Needed: 300 seals a year for the round motor cover on a painting robot's elbow.

- The cover's rim is Ø163 mm outside and 4.5 mm wide. Four M6 screws pass through it on a Ø146 circle, at 0°, 90°, 180° and 270°, each in a solid post of 11.5 mm radius.
- The elbow's face is machined flat, from Ø128 to Ø166.
- The gap between them, once screwed down, is 0.8 mm.
- Paint mist and wiping outside, to IP54; air at up to 1 kPa and traces of gear grease inside.
- Air must not escape through the screw holes.
- The seal may not show beyond the rim.

With both faces flat and a gap of 0.8 mm, a flat seal will do. I use 1 mm nitrile sheet, which the gap squeezes by 20%; nitrile stands the grease. No metal stop holds the gap, so the four screws must be tightened evenly, and only until it is 0.8 mm all round; at the full torque of an M6 screw they would squeeze the rubber much further. The laser cuts it without a die, so its outline costs no tooling.

The band runs from Ø162 in to Ø151. That is 5.5 mm wide, a little more than the rim, so the rim still lies on rubber if the ring shifts slightly. The outer edge stays 0.5 mm inside the cover's.

The screws lie further in, at 73 mm radius, where a plain ring would leave their holes open to the inside. Four round ears of 7 mm radius close round the Ø6.6 holes with 3.7 mm of rubber, and they stay within the cover's posts. The screws also keep the ring in its place.

The part in CadQuery (millimetres):

```python
"""J3 gasket."""

import cadquery as cq

GASKET_T = 1
GASKET_BAND = 5.5
J3_COVER_R = 81
J3_SCALLOP_PCD, J3_SCALLOP_R = 146, 7
CLEAR = {3: 3.4, 4: 4.5, 5: 5.5, 6: 6.6, 8: 9, 10: 11}  # ISO 273

ears = (
    cq.Workplane("XY")
    .polarArray(J3_SCALLOP_PCD / 2, 0, 360, 4)
    .circle(J3_SCALLOP_R)
    .extrude(GASKET_T)
)

holes = (
    cq.Workplane("XY")
    .polarArray(J3_SCALLOP_PCD / 2, 0, 360, 4)
    .circle(CLEAR[6] / 2)
    .extrude(GASKET_T)
)

band = (
    cq.Workplane("XY")
    .circle(J3_COVER_R)
    .circle(J3_COVER_R - GASKET_BAND)
    .extrude(GASKET_T)
    .union(ears)
    .cut(holes)
)

result = band
```
